This is the pressure barrel of a compact air cylinder; 20,000 are needed a year. Distances run along the axis from its rear face.

- Piston: 63 mm running seal, 64.0 mm when free; it enters from the front. Its rear stop is at 7 mm. The seal works between 20 and 43.5 mm, a wear ring from 13.5 mm.
- Front collar: 59 mm nose from 47 mm, 64.92 mm rim from 53.2 to 58.85 mm, boss ending at 66 mm. A DIN 472 ring, 65 × 2.5, holds it. Its gasket, a 62 × 1.5 mm O-ring in the rim at 54.5 to 56.5 mm, seals on the barrel and crosses the ring's groove on the way in.
- Rear clevis: pilot 56.85 × 1.2 mm; four M10 screws on a 60 mm square, reaching in 17.5 mm through a 7.5 mm plate.
- Front: four M10 threads on the same square, 15 mm deep.
- Two quarter-inch parallel pipe fittings on one side, 15.4 mm gaskets, studs 6.5 mm long.
- Switches on both flanks: 4 mm round, or on M3 square nuts.
- Loads: 1.0 MPa; 11.7 kN end blows.

Switch grooves, nut rails and a port rib all run lengthwise, so I extrude the section in 6063 and machine only the ends, ports and bore. Corner lobes on a 77 mm square surround the M10 holes, with flats 70.6 mm apart between them.

The bore is blind. The rear wall is 5.5 mm thick behind the clevis recess, which removes one seal. Both 4 mm air drillings open into 64.3 mm reliefs, so the 64.0 mm seal passes the front one untouched. A 20° ramp then closes it to 63 mm.

The ring groove leaves a 4.5 mm lip: 11,700 / (π × 68 × 4.5) = 12 MPa in shear. The rear threads start behind a 2.5 mm counterbore, so the clevis screws stretch over 10 mm and still engage 15 mm.

The bore is honed, then hard anodised against wear.

The model, in CadQuery:

```python
"""Tube."""

import math
import cadquery as cq

BORE, STROKE = 63, 20
TRAVEL = STROKE + 0.3                           # between the stops: the stroke is sold as 20 +1/0
LEAD_IN, EDGE = 0.5, 0.3                        # chamfers
SEAL_LEAD = 20
TUBE_L, SQUARE, WAIST = 66, 77, 70.6            # length, over the lobes, over the flats between them
BOLT_PITCH, LOBE_CHAMFER = 60, 4.3
RIB_W, RIB_H = 19, 7
SLOT_X, SLOT_MOUTH = 19.3, 3.5                  # grooves for 4 mm round-groove switches
SLOT_D, SLOT_SINK = 4.4, 3                      # their round bottoms
RAIL_ROOT, RAIL_TOP, RAIL_MOUTH, RAIL_WALL = 8.8, 8, 4.4, 1.2       # rails for an M3 square nut
PROFILE_R = 0.4
RIB_TOP = SQUARE / 2 + RIB_H
BOLT_D, BOLT_LEAD, BOLT_THREAD = 10, 1.5, 18    # M10 at both ends
BOLT_CORE, BOLT_DEPTH = BOLT_D - BOLT_LEAD, BOLT_THREAD + 1.5 * BOLT_LEAD      # the tap's lead runs on past the full thread
BOLT_FREE_D, BOLT_FREE_L, BOLT_FREE_POINT = 10.5, 2.5, 140      # the rear threads start behind a counterbore, so the clevis screws stretch over a full diameter
PORT_D = 13.157
PORT_CORE = 11.5
PORT_THREAD, PORT_DEPTH, PORT_DRILLING = 10.1, 12.2, 4  # as deep as the wall allows; a wrenched R 1/4 male enters 9.7
PORT_MOUTH = 13.3                               # a small countersink leaves the rib flat for gasket fittings
REAR_PORT_AT, FRONT_PORT_AT = 10, TUBE_L - 15
WALL_T, WALL_R = 7, 1                           # the rear wall is one with the tube
RECESS_D, RECESS_H = 57, 1.5                    # for the clevis pilot
RELIEF_D = 64.3                                 # wider than the free piston seal: both drillings end in a relief
REAR_RELIEF_TO, FRONT_RELIEF_AT = REAR_PORT_AT + 1, FRONT_PORT_AT - 2.5
COLLAR_SEAT = 65
NOSE_L = 6.2
RING_GROOVE = 68
RING_GROOVE_W = 2.65
RING_LIP = 4.5
PISTON_L = 19.7
PISTON_AT = WALL_T
COLLAR_AT = PISTON_AT + PISTON_L + TRAVEL
RIM_AT = COLLAR_AT + NOSE_L
RING_AT = TUBE_L - RING_LIP - RING_GROOVE_W
STEP_D = COLLAR_SEAT - 2 * LEAD_IN              # the collar's lead-in starts here and stops on a 45 degree step


def slope(degrees):
    return math.tan(math.radians(degrees))


def half_section(*corners, plane="XZ"):
    """The outline to revolve about the plane's vertical axis, from (diameter, height) corners."""
    return cq.Workplane(plane).polyline([(d / 2, h) for d, h in corners]).close()


def band(inner, outer, start, width):
    """The half section of a plain ring or groove."""
    return half_section((inner, start), (outer, start), (outer, start + width), (inner, start + width))


def lobed_square():
    """Corners of the outline that tube and clevis share: a square with an octagonal lobe round each bolt."""
    outer = SQUARE / 2 - LOBE_CHAMFER
    inner = BOLT_PITCH - outer
    foot = inner - (SQUARE - WAIST) / 2
    side = [(outer, SQUARE / 2), (inner, SQUARE / 2), (foot, WAIST / 2)]
    side += [(-x, y) for x, y in reversed(side)]
    return side + [(-y, x) for x, y in side] + [(-x, -y) for x, y in side] + [(y, -x) for x, y in side]


def tube_profile():
    """The extruded section, without its bore; the port rib points to +y."""
    rail_h = (SQUARE - WAIST) / 2
    lean = (RAIL_ROOT - RAIL_TOP) / 2 / rail_h
    under_lip = rail_h - RAIL_WALL
    lip = [(RAIL_ROOT / 2, 0), (RAIL_TOP / 2, rail_h), (RAIL_MOUTH / 2, rail_h), (RAIL_MOUTH / 2, under_lip),
           (RAIL_ROOT / 2 - RAIL_WALL - lean * under_lip, under_lip), (RAIL_ROOT / 2 - RAIL_WALL, 0)]
    rail = (
        cq.Workplane("XY")
        .polyline([(x, WAIST / 2 + y) for x, y in lip]).close()
        .extrude(TUBE_L)
        .edges("|Z").edges(">Y").fillet(PROFILE_R)
    )
    rail = rail.union(rail.mirror("YZ"))
    slots = (
        cq.Workplane("XY")
        .pushPoints([(-SLOT_X, WAIST / 2 - SLOT_SINK), (SLOT_X, WAIST / 2 - SLOT_SINK)])
        .circle(SLOT_D / 2)
        .extrude(TUBE_L)
        .union(
            cq.Workplane("XY")
            .pushPoints([(-SLOT_X, (WAIST - SLOT_SINK) / 2), (SLOT_X, (WAIST - SLOT_SINK) / 2)])
            .rect(SLOT_MOUTH, SLOT_SINK)
            .extrude(TUBE_L)
        )
    )
    profile = (
        cq.Workplane("XY")
        .polyline(lobed_square()).close()
        .extrude(TUBE_L)
        .union(cq.Workplane("XY").box(RIB_W, RIB_TOP, TUBE_L, centered=(True, False, False)))
        .edges("|Z").fillet(PROFILE_R)
    )
    for angle in (0, 90, 180, 270):
        profile = profile.cut(slots.rotate((0, 0, 0), (0, 0, 1), angle))
    for angle in (90, 180, 270):
        profile = profile.union(rail.rotate((0, 0, 0), (0, 0, 1), angle))
    return profile


def tube_recess():
    """(diameter, z) corners of the recess in the rear face, from its mouth to its floor."""
    return [(RECESS_D + 2 * EDGE, 0), (RECESS_D, EDGE), (RECESS_D, RECESS_H)]


def collar_seat():
    """(diameter, z) corners from the front mouth to the front relief; the groove's inner edge is ramped for the gasket that crosses it."""
    wide, ramp = COLLAR_SEAT + 2 * LEAD_IN, LEAD_IN / slope(SEAL_LEAD)
    return [(wide, TUBE_L), (COLLAR_SEAT, TUBE_L - ramp), (COLLAR_SEAT, RING_AT + RING_GROOVE_W), (wide, RING_AT), (COLLAR_SEAT, RING_AT - ramp),
            (COLLAR_SEAT, RIM_AT + LEAD_IN), (RELIEF_D, RIM_AT + (RELIEF_D - STEP_D) / 2)]


def running_bore(bore=BORE):
    """(diameter, z) corners from the front relief to the rear one: the honed length between two ramps."""
    ramp = (RELIEF_D - bore) / 2 / slope(SEAL_LEAD)
    return [(RELIEF_D, FRONT_RELIEF_AT), (bore, FRONT_RELIEF_AT - ramp), (bore, REAR_RELIEF_TO + ramp), (RELIEF_D, REAR_RELIEF_TO)]


def bolt_hole():
    """One bolt hole on the z axis, threaded from both ends."""
    mouth = BOLT_D + 2 * LEAD_IN
    point = (BOLT_FREE_D - BOLT_D) / 2 / slope(BOLT_FREE_POINT / 2)
    return half_section(
        (0, 0), (mouth, 0), (BOLT_FREE_D, (mouth - BOLT_FREE_D) / 2), (BOLT_FREE_D, BOLT_FREE_L), (BOLT_D, BOLT_FREE_L + point),
        (BOLT_D, BOLT_DEPTH), (BOLT_CORE, BOLT_DEPTH), (BOLT_CORE, TUBE_L - BOLT_DEPTH), (BOLT_D, TUBE_L - BOLT_DEPTH),
        (BOLT_D, TUBE_L - LEAD_IN), (mouth, TUBE_L), (0, TUBE_L),
    ).revolve()


def port():
    """One port on the y axis, from the top of the rib into the bore."""
    return half_section(
        (0, RIB_TOP), (PORT_MOUTH, RIB_TOP), (PORT_D, RIB_TOP - (PORT_MOUTH - PORT_D) / 2), (PORT_D, RIB_TOP - PORT_THREAD),
        (PORT_CORE, RIB_TOP - PORT_THREAD), (PORT_CORE, RIB_TOP - PORT_DEPTH), (PORT_DRILLING, RIB_TOP - PORT_DEPTH),
        (PORT_DRILLING, 0), (0, 0),
        plane="XY",
    ).revolve()


cavity = (
    half_section((0, TUBE_L), *collar_seat(), *running_bore(), (RELIEF_D, WALL_T), (0, WALL_T))
    .revolve()
    .edges("<Z").fillet(WALL_R)
)
tube = (
    tube_profile()
    .cut(cavity)
    .cut(band(BORE, RING_GROOVE, RING_AT, RING_GROOVE_W).revolve())
    .cut(half_section((0, 0), *tube_recess(), (0, RECESS_H)).revolve())
)
for x in (-BOLT_PITCH / 2, BOLT_PITCH / 2):
    for y in (-BOLT_PITCH / 2, BOLT_PITCH / 2):
        tube = tube.cut(bolt_hole().translate((x, y, 0)))
for station in (REAR_PORT_AT, FRONT_PORT_AT):
    tube = tube.cut(port().translate((0, 0, station)))

result = tube
```
